A plastic box with the motors and electronics of a pool robot must stay dry at 2.5 m of depth, 24.5 kPa, for years. Please design the seal between box and lid.

The box has a groove with a flat floor, 4 mm wide and 2.3 deep. Its middle line is a rectangle of 240 × 121 mm with corners of 11.5 mm radius. The lid is flat and comes down onto the land beside the groove, so the seal's final height is fixed. Sixteen screws outside the groove close it, and the flanges are plastic, so the seal must not need much force.

Inside it gets to 60 °C; outside is chlorinated water from 5 °C up. The box is opened only for repair. One seal per robot, 20,000 robots a year.

A round cord needs less force than a flat gasket of the same width, because it starts on a line. That suits plastic flanges.

The cord is 3 mm thick. The groove leaves it 2.3, so it is squeezed by 0.7 / 3 = 23 percent. Its section of 7.1 mm² fills about 77 percent of the groove's 9.2, so the rubber has room to spread and never holds the lid off its land.

It is pressed from NBR as a closed ring, in the groove's own shape. A cord cut from a reel would cost less in tools, but its glued joint is the likeliest leak, and at 20,000 a year the mould pays. Shaped like the groove, it also lies in the tight corners without being held. The mould parts at the cord's middle plane, so the flash points sideways, away from the two faces that seal.

The model, in CadQuery:

```python
"""Box gasket. Round cord, about its middle plane. The lid squeezes it by 23 percent; it is drawn free"""

import cadquery as cq

BOX_HALF = 120
BOX_FRONT = 10
BOX_REAR = 131
BOX_R = 11.5
GASKET_D = 3


path = (
    cq.Workplane("XY")
    .moveTo(BOX_HALF, BOX_REAR - BOX_R)
    .lineTo(BOX_HALF, BOX_FRONT + BOX_R)
    .tangentArcPoint((-BOX_R, -BOX_R))
    .lineTo(-BOX_HALF + BOX_R, BOX_FRONT)
    .tangentArcPoint((-BOX_R, BOX_R))
    .lineTo(-BOX_HALF, BOX_REAR - BOX_R)
    .tangentArcPoint((BOX_R, BOX_R))
    .lineTo(BOX_HALF - BOX_R, BOX_REAR)
    .tangentArcPoint((BOX_R, -BOX_R))
    .close()
)

gasket = (
    cq.Workplane("XZ", origin=(BOX_HALF, BOX_REAR - BOX_R, 0))
    .circle(GASKET_D / 2)
    .sweep(path)
)

result = gasket
```
